An operator works a wafer mounting machine from four square push buttons on top of its painted steel control housing, and needs a durable surface round them for their names. Measured from the housing's front edge, the buttons sit at 47, 85.5, 124 and 162.5 mm, all 34 mm from its outer side. Each has a 21 mm square rim above and a 16 mm threaded neck, drawn down by a nut under the 1.5 mm sheet. The bends at the front and outer edges take up 4 mm, and another box begins 250 mm from the front. The surface is wiped with alcohol. There are 60 machines a year.

The buttons already clamp whatever lies under their rims, so a thin flat plate needs no screws or glue of its own. It is cut by laser from 1 mm 5052 sheet and black anodised, a surface that takes marking and stands alcohol.

Four 16.2 mm holes, 38.5 mm apart, pass the 16 mm necks with 0.1 mm of play all round. The 21 mm rims hide the holes and hold the plate down. Between two rims 17.5 mm of plate stay visible for a name.

The plate is 38 mm wide, which leaves 8.5 mm beside each rim and keeps well clear of the bend at the outer edge. It starts 30 mm from the housing's front and runs to 249.5 mm, half a millimetre short of the next box. The corners are rounded by 2 mm so that they do not catch a glove or a wiping cloth.

The part in CadQuery (millimetres):

```python
"""Button plate."""

import cadquery as cq

BUTTON_Y, BUTTON_PITCH, LEGEND_T = 47, 38.5, 1
HEAT_Y = (250, 434)

plate = (
    cq.Workplane("XY", origin=(0, 30, 0))
    .box(38, HEAT_Y[0] - 0.5 - 30, LEGEND_T, centered=(True, False, False))
    .edges("|Z")
    .fillet(2)
    .faces(">Z")
    .workplane(origin=(0, 0, 0))
    .pushPoints([(0, BUTTON_Y + k * BUTTON_PITCH) for k in range(4)])
    .hole(16.2)
)

result = plate
```
